Hand tools in a trolley lie in fitted inlays, and this is the lower layer, on which the tools stand or lie. A 10 mm sheet with pockets cut through it is glued on top, with the same outline. The same piece serves four shallow drawers, each 566 mm wide and 397 mm front to back inside its hemmed rim and 57 mm deep, and a larger tray on top of the trolley. Below the hems a drawer's sides are 569.6 mm apart, but the tails of the slides' rivets stand 3 mm in from each side, 33 mm above the floor. The tallest tools in the drawers are spanners on edge, 26 mm high. It should not slide about much, must lift out for cleaning and stand oil, and 15,000 are needed a year.

I use closed-cell EVA foam: it is soft under chrome tools, doesn't soak up oil, and grips the floor by friction, so no fixing is needed.

The outline is 560 x 380 mm. Across the drawer that leaves 4.8 mm a side where it lies and 1.8 mm a side past the rivet tails, so it can't wander far but still lifts out; front to back there are 17 mm in all, room for fingertips.

At 20 mm thick it lifts the tools up to where they are easy to see and pick out. A 26 mm spanner then ends 46 mm above the drawer's floor, 11 mm below the rim.

The pockets belong to the sheet above, so this layer is a plain rectangle, sawn from slab with no die and no milling. One size serves all five places.

The model, in CadQuery:

```python
"""Inlay floor."""

import cadquery as cq

INLAY_W = 560
INLAY_D = 380
INLAY_FLOOR = 20
thickness = INLAY_FLOOR

result = cq.Workplane("XY").rect(INLAY_W, INLAY_D).extrude(thickness)
```
